- A leg under the front of a tipping bin. It rests on the drawbar when the bin is down and gives the latch something to hold.
- Datum: axle centre; the part is centred 500 mm ahead of it.
- Drawbar: top face 22 up, 66 wide.
- Bin floor: underside 205 up, fixing places for M6 screws 142 each side of the centre line. 
- Latch lever: 6 thick, on the centre line, rising just ahead of the part. Its hook reaches back over the part's front edge, 512.5 ahead, with its roof 5.5 above the drawbar.
- Loads: 860 N down on the drawbar, or 860 N up against the hook.
- Mud, rain; 3,000 a year.

One bent strap makes the whole leg: a flat foot, two sloping legs and two ends under the floor. The legs spread from the foot to 117 mm each side, which steadies the bin sideways and keeps the middle open for the lever.

The strap is 25 × 4 mm. Four millimetres slips under the hook's 5.5 with room for paint and dirt. When the hook holds 860 N at mid-foot, the foot sees about 240 MPa even if the legs give it no help, so the steel is S355, ordered as S355MC for its 5 mm bends.

The foot's flat spans the drawbar, so the load goes down into both its walls. Slit strip is cropped, pierced and bent, with the 7 mm holes well out from the bends, then powder coated.

The model, in FreeCAD:

```python
"""Latch stand. x = 0 is the middle of the strap's width, 500 mm ahead of the axle; z is up from the axle's centre."""

import math

import FreeCAD as App
import Part
from FreeCAD import Vector

M6_HOLE = 7
FLOOR_Z = 205  # above the axle
STAND_Y = 142
STAND_T, STAND_W, STAND_R, STAND_FOOT, STAND_KNEE, STAND_END = 4, 25, 5, 37, 117, 162
BAR_TOP = 22
SIDES = (1, -1)


def mirrored(half):
    return [*[(-a, b) for a, b in reversed(half)], *half]


def bends(body, heights):
    """Edges across the sheet at these heights, without those of its two ends."""
    return [
        e for e in body.Edges
        if e.BoundBox.XLength > STAND_W / 2
        and abs(e.CenterOfMass.y) < STAND_END - 1
        and any(abs(e.CenterOfMass.z - z) < 0.01 for z in heights)
    ]


# the corners of the two skins lie this far to either side of the middle line's corners
slope = math.atan2(FLOOR_Z - STAND_T - BAR_TOP, STAND_KNEE - STAND_FOOT)
shift = STAND_T / 2 * math.tan(slope / 2)

upper = mirrored([
    (STAND_FOOT - shift, BAR_TOP + STAND_T),
    (STAND_KNEE - shift, FLOOR_Z),
    (STAND_END, FLOOR_Z),
])
lower = mirrored([
    (STAND_FOOT + shift, BAR_TOP),
    (STAND_KNEE + shift, FLOOR_Z - STAND_T),
    (STAND_END, FLOOR_Z - STAND_T),
])

points = [Vector(-STAND_W / 2, y, z) for y, z in [*upper, *reversed(lower)]]
profile = Part.Face(Part.makePolygon([*points, points[0]]))
stand = profile.extrude(Vector(STAND_W, 0, 0))
stand = stand.makeFillet(STAND_R, bends(stand, (BAR_TOP + STAND_T, FLOOR_Z - STAND_T)))
stand = stand.makeFillet(STAND_R + STAND_T, bends(stand, (BAR_TOP, FLOOR_Z)))

holes = [
    Part.makeCylinder(M6_HOLE / 2, 5, Vector(0, s * STAND_Y, FLOOR_Z - 5))
    for s in SIDES
]

result = stand.cut(holes)
Part.show(result)
```
